A side-mounted bucket seat hangs between a pair of these brackets in a motion simulator, 80 brackets a year. From the cockpit's centre line, each bracket is held by two M8 bolts at 166 mm, 306 mm apart fore and aft, on two flat cross bearers that reach out to 222 mm. The bearers' slots let it slide 30 mm inward, and the seat's mounts are 384 to 444 mm across. The seat's own M8 bolts are nominally 290 mm apart, with 30 mm either way wanted, and its height should adjust by 80 mm. Driver and seat weigh 1,500 N; in a sideways move each bracket also takes 400 N at the seat bolts.

An angle bent from 4 mm S235 gives a foot for the bearers and an upright for the seat. It is powder coated.

With its bolts at 166 mm, the upright's inner face is 222 mm from the centre line, so a pair stands 444 mm apart; slid inward, it is 384 mm. The weight goes down almost straight into the bearers.

The upright is 354 mm long and rises to 152 mm at both ends, where the seat bolts are, but only to 90 mm between them. Each end has five slots, 22 mm apart in height, for 88 mm of adjustment. They are 32 mm long between centres, so bolts from 258 to 322 mm apart fit.

Sideways load decides the thickness. With the seat in the top row, the section through the slots at 90 mm has 43 mm of metal left at each end: 400 N × 44 mm / 229 mm³ = 77 MPa.

The model, in build123d:

```python
"""Seat bracket."""

import math
from build123d import *

CLEARANCE = {3: 3.4, 4: 4.5, 5: 5.5, 6: 6.6, 8: 9, 10: 11, 12: 13.5}
BEND_RADIUS = {2: 2, 3: 4, 4: 4, 6: 8}  # inside, by thickness
PLATE = 4
HEAVY = 6
X, Y, Z = Vector(1, 0, 0), Vector(0, 1, 0), Vector(0, 0, 1)
BOTH = (1, -1)
UPWARD = (Align.CENTER, Align.CENTER, Align.MIN)


def tan(a):
    return math.tan(math.radians(a))


def grid(xs, ys):
    return [(x, y) for x in xs for y in ys]


def facing(origin, normal, along=None):
    """The plane through origin with that normal; its x axis lies as near to along as it can."""
    normal = Vector(normal).normalized()
    along = Vector(along) if along is not None else (X if abs(normal.X) < 0.9 else Y)
    return Plane(origin, x_dir=along - normal * along.dot(normal), z_dir=normal)


def level(z, up=1):
    return facing((0, 0, z), Z * up)


def on(plane, points):
    return [plane.location * Pos(x, y) for x, y in points]


def outline(points, r=0):
    """A polygon with corners of radius r; a third number is that corner's own radius."""
    with BuildSketch() as sketch:
        Polygon(*[p[:2] for p in points], align=None)
        for x, y, *own in points:
            if radius := (own or [r])[0]:
                fillet(sketch.vertices().sort_by_distance((x, y, 0))[0], radius)
    return sketch.sketch


def oblong(x0, y0, x1, y1, r=0):
    return outline([(x0, y0), (x1, y0), (x1, y1), (x0, y1)], r)


def slot(a, b, width):
    with BuildSketch() as sketch:
        SlotCenterPoint(((a[0] + b[0]) / 2, (a[1] + b[1]) / 2), b, width)
    return sketch.sketch


def wall(plane, t, sketch):
    """Sheet or plate on the plane, t thick along its normal."""
    extrude((plane * sketch).faces(), t, dir=plane.z_dir)


def pocket(plane, depth, *sketches):
    extrude([f for s in sketches for f in (plane * s).faces()], depth, dir=plane.z_dir, mode=Mode.SUBTRACT)


def pierce(plane, t, *sketches):
    pocket(plane.offset(-0.2), t + 0.4, *sketches)


def folded(plane, a, b, angle):
    """The plane of a flange on the edge a to b, which has the sheet on its left: origin at b, x toward a, y along the flange."""
    start, end = plane.from_local_coords(b), plane.from_local_coords(a)
    along = (end - start).normalized()
    return Plane(start, x_dir=along, z_dir=plane.z_dir.rotate(Axis((0, 0, 0), along), angle))


def flange(plane, t, a, b, angle, leg, r=None, ends=(60, 60)):
    """Bends a flange on to the edge a to b. leg is its depth from the sharp corner, or its sketch; ends is how far the edge is cut back beside it."""
    r, length = r or BEND_RADIUS[t], math.dist(a, b)
    unbent, bent = folded(plane, a, b, 0), folded(plane, a, b, angle)
    back = (r + t * (angle > 0)) * tan(abs(angle) / 2)
    if isinstance(leg, (int, float)):
        leg = outline([(0, 0), (length, 0), (length, leg, t), (0, leg, t)])
    pierce(unbent, t, oblong(-ends[0], -back, length + ends[1], 1))
    section = Plane(unbent.from_local_coords((0, -back, t)), x_dir=unbent.x_dir, z_dir=unbent.y_dir) * oblong(0, 0, length, t)
    axis = Axis(unbent.from_local_coords((0, -back, t + r if angle > 0 else -r)), unbent.x_dir * math.copysign(1, angle))
    revolve(section.faces(), axis, abs(angle))
    wall(bent, t, leg - oblong(-3000, -3000, 3000, back))
    return bent


def bores(places, d, start, end):
    """Holes under each place, from start to end below it."""
    with Locations(*[p * Pos(0, 0, -end) for p in places]):
        Cylinder(d / 2, end - start, align=UPWARD, mode=Mode.SUBTRACT)


class Screws:
    """A pattern of like screws. Each place is the seat of a head, with the shank along -z; grip is what lies between the head and a nut or a profile."""

    def __init__(self, kind, d, length, places, grip=None):
        self.kind, self.d, self.length, self.places, self.grip = kind, d, length, list(places), grip
        self.name = f"{kind} screw M{d}x{length}"

    def at(self, *frames):
        return Screws(self.kind, self.d, self.length, [f * p for f in frames for p in self.places], self.grip)

    def only(self, *which):
        return Screws(self.kind, self.d, self.length, [self.places[k] for k in which], self.grip)


def clear(*patterns):
    for s in patterns:
        bores(s.places, CLEARANCE[s.d], -0.2, s.length + 0.2)


FLOOR_Z = 665
PROFILE = 40
RAIL_X = 202
RAIL_Z = FLOOR_Z + PLATE + PROFILE / 2
RAIL_TOP, RAIL_OUT = RAIL_Z + PROFILE / 2, RAIL_X + PROFILE / 2
SEAT_Y = (-55, 299)
SEAT_PITCH = 290
SEAT_SLOT = 32
SEAT_BOLT_X = 166
SEAT_Z = RAIL_TOP + HEAVY
SEAT_BEARERS = [Pos(0, SEAT_Y[0]), Pos(0, SEAT_Y[1]) * Rot(0, 0, 180)]  # each at a bracket's end, with y toward its middle
SEAT_BOLTS = Screws("Button", 8, 20, on(level(SEAT_Z + PLATE), grid((-SEAT_BOLT_X, SEAT_BOLT_X), (24,))), grip=PLATE + HEAVY)

foot, long = level(SEAT_Z), SEAT_Y[1] - SEAT_Y[0]
half = [(0, 0, 0), (0, 152, 10), (62, 152, 10), (84, 90, 20)]
columns = [(long + s * SEAT_PITCH - SEAT_SLOT) / 2 for s in BOTH]
with BuildPart() as bracket:
    wall(foot, PLATE, oblong(SEAT_BOLT_X - 14, SEAT_Y[0], RAIL_OUT + PLATE, SEAT_Y[1]))
    side = flange(foot, PLATE, (RAIL_OUT + PLATE, SEAT_Y[0]), (RAIL_OUT + PLATE, SEAT_Y[1]), 90, outline(half + [(long - x, y, r) for x, y, r in half[::-1]]))
    pierce(side, PLATE, *[slot((x, y), (x + SEAT_SLOT, y), CLEARANCE[8]) for x in columns for y in range(46, 144, 22)])
    clear(SEAT_BOLTS.at(*SEAT_BEARERS))

result = bracket.part
```
